- Two joints of a robot arm each end their travel when a rubber-like buffer meets this block, from either side.
- Datum: the centre of a flat seat, x pointing away from the joint's axis, z out of the seat.
- The seat has M16 threads at y = ±26 mm, 28 mm deep, and a hardened 20 mm dowel at the centre, standing 25 mm out.
- The buffers are 50 mm across. Their faces arrive centred at x = 0, y = ±45, z = 33 mm, turned 12° so that the gap between them widens outward.
- Joint axes lie 216 and 315 mm from the datum.
- Worst push: 80 kN square to a buffer's face, from the drive at its peak with the arm's weight behind it.
- It must be replaceable after a hard blow.
- Indoors. 400 a year.

I give each buffer a flank that it meets flat: a wedge 50 mm deep, 79 mm wide at the inner end and 101 at the outer, with both sides at 12°. At 216 mm from the axis such a side lies almost along the radius, so the buffer is squeezed straight. The block is 56 mm high and backs all but the top 2 mm of the buffer's face.

The push goes through the dowel: 80,000 / 314 mm² = 255 MPa in shear, and 80,000 / (20 × 25) = 160 MPa against the hole. C45 bears that without hardening. The hole is reamed to 20.03 mm right through, so a worn block lifts off. Two 17.5 mm holes keep the direct push off the M16 screws, which hold the block against tipping and turning. The push passes 45 × sin 12° = 9.4 mm beside the dowel, so it turns the block with 80 kN × 9.4 mm = 750 N m, or 14.4 kN at each screw, 26 mm out. At a friction of 0.12 that takes 120 kN of clamping from each; class 12.9, fully tightened, gives about 130 kN. Should the block slip all the same, the screws meet their holes and bear 14,400 / 157 mm² = 92 MPa in shear, which is little for them.

It is milled from flat bar in two set-ups and blackened. At 400 a year a forging die would save little metal.

The model, in build123d:

```python
"""Stop block."""

import math
from collections import namedtuple
from build123d import *

STOCK = 3                                   # on machined faces of castings
CLEAR = {3: 3.4, 4: 4.5, 5: 5.5, 6: 6.6, 8: 9, 10: 11, 12: 13.5, 16: 17.5}
HEAD = {3: (5.5, 2.5), 4: (7, 3), 5: (8.5, 4), 6: (10, 5), 8: (13, 6), 10: (16, 8), 12: (18, 10), 16: (24, 14)}
DOWEL_D = 10
DOWEL_LEN = 28
DOWEL_FIT = 0.03                            # a dowel's seat is reamed so much under, and its mate so much over
DOWEL_SLOT, DOWEL_FLOAT = 10.05, 1          # a far pair's second dowel enters a slot: its width, and the room each way along it
ZERO_KEY = 10
STOP_SIZE = (50, 90, 56)
STOP_FLARE = 12
STOP_BOLTS = [(0, -26), (0, 26)]
STOP_DOWEL_D = 20


def polar(r, angle):
    return (r * math.cos(math.radians(angle)), r * math.sin(math.radians(angle)))


def plus(a, b):
    return tuple(u + v for u, v in zip(a, b))


def face(origin, normal, x_dir=None):
    """A plane that looks along its normal."""
    return Plane(origin, x_dir or ((0, 1, 0) if abs(normal[0]) > 0.9 else (1, 0, 0)), normal)


def up(z, at=(0, 0)):
    return face((*at, z), (0, 0, 1))


Seat = namedtuple("Seat", "name plane d high inner stock lead fit ramp", defaults=(0, STOCK, 0, False, 45))
Notch = namedtuple("Notch", "name plane")
Slot = namedtuple("Slot", "name plane depth")
Pad = namedtuple("Pad", "name plane size inner")
Holes = namedtuple("Holes", "name plane points d depth tap spot ream pitch", defaults=(0, None, False, 0))


def reamed(name, plane, points, d=DOWEL_D + DOWEL_FIT, depth=DOWEL_LEN / 2 + 2):
    return Holes(name, plane, points, d, depth, ream=True)


def through(name, plane, points, size, wall, sunk=0):
    return Holes(name, plane, points, CLEAR[size], wall + 1, 0, (math.ceil(HEAD[size][0]) + 2, sunk) if sunk else None)


def drilled_depth(holes):
    return holes.depth + 3 * holes.pitch


def lathe_solid(profile, plane=Plane.XY):
    """A profile of (r, z), turned about the plane's normal."""
    return Solid.revolve(Face(Wire.make_polygon([(r, 0, z) for r, z in profile])), 360, Axis.Z).moved(plane.location)


def pad_outline(pad):
    half = pad.size / 2
    return oblong(-half, -half, half, half, 12).moved(pad.plane.location)


def notch_outline(notch):
    return oblong(0, -ZERO_KEY / 2, 26, ZERO_KEY / 2, 4).moved(notch.plane.location)


def slot_outline(slot):
    return Face(belt([(s * DOWEL_FLOAT, 0, DOWEL_SLOT / 2) for s in (-1, 1)])).moved(slot.plane.location)


def cutters(feature):
    """What the tools take away for one feature."""
    if isinstance(feature, Pad):
        return [Solid.extrude(pad_outline(feature), feature.plane.z_dir * (STOCK + 1))]
    if isinstance(feature, Notch):
        return [Solid.extrude(notch_outline(feature), feature.plane.z_dir * -ZERO_KEY)]
    if isinstance(feature, Slot):
        return [Solid.extrude(slot_outline(feature), feature.plane.z_dir * -feature.depth)]
    if isinstance(feature, Seat):
        r, high, lead, slope = feature.d / 2, feature.high, feature.lead, math.tan(math.radians(feature.ramp))
        mouth = [(r, high - lead / slope), (r + lead + 0.2 * slope, high + 0.2), (0, high + 0.2)] if lead else [(r, high), (0, high)]
        return [lathe_solid([(0, 0), (r, 0), *mouth], feature.plane)]
    r, deep = feature.d / 2, drilled_depth(feature)
    wide = feature.tap / 2 or r
    thread = [(r, -feature.depth), (wide, -feature.depth)] if feature.tap else []
    top = [(wide, 0), (feature.spot[0] / 2, 0), (feature.spot[0] / 2, feature.spot[1]), (0, feature.spot[1])] if feature.spot else [(wide, 0.5), (0, 0.5)]
    one = lathe_solid([(0, -deep - 0.6 * r), (r, -deep), *thread, *top])
    return [one.moved(place) for place in heads(feature)]


def heads(holes):
    return [holes.plane.location * Pos(*p) for p in holes.points]


def machined(blank, features):
    with BuildPart() as piece:
        add(blank)
        for feature in features:
            add(cutters(feature), mode=Mode.SUBTRACT)
    return piece.part


def rounded(corners):
    """A face from corners (x, y, radius)."""
    outline = Face(Wire.make_polygon([c[:2] for c in corners]))
    for x, y, radius in corners:
        if radius:
            outline = outline.fillet_2d(radius, [min(outline.vertices(), key=lambda v: math.hypot(v.X - x, v.Y - y))])
    return outline if outline.normal_at().Z > 0 else -outline


def oblong(x0, y0, x1, y1, r):
    return rounded([(x0, y0, r), (x1, y0, r), (x1, y1, r), (x0, y1, r)])


def belt(circles):
    """The outline of a belt laid anticlockwise round circles (x, y, r)."""
    pairs = list(zip(circles, circles[1:] + circles[:1]))
    normals = [math.degrees(math.atan2(b[1] - a[1], b[0] - a[0]) - math.acos((a[2] - b[2]) / math.dist(a[:2], b[:2]))) for a, b in pairs]
    on = lambda c, angle: plus(c[:2], polar(c[2], angle))
    edges = []
    for (a, b), before, after in zip(pairs, normals[-1:] + normals[:-1], normals):
        edges.append(Edge.make_three_point_arc(on(a, before), on(a, before + (after - before) % 360 / 2), on(a, after)))
        edges.append(Edge.make_line(on(a, after), on(b, after)))
    return Wire(edges)


STOP_CUTS = [through("stop screws", up(STOP_SIZE[2]), STOP_BOLTS, 16, STOP_SIZE[2]), reamed("stop dowel", up(STOP_SIZE[2]), [(0, 0)], STOP_DOWEL_D + DOWEL_FIT, STOP_SIZE[2] + 1)]
STOP_OUTLINE = rounded([(x * STOP_SIZE[0] / 2, y * (STOP_SIZE[1] + x * STOP_SIZE[0] * math.tan(math.radians(STOP_FLARE))) / 2, 2) for x, y in ((-1, -1), (1, -1), (1, 1), (-1, 1))])

with BuildPart() as block:
    extrude(STOP_OUTLINE, STOP_SIZE[2])

result = machined(block.part, STOP_CUTS)
```
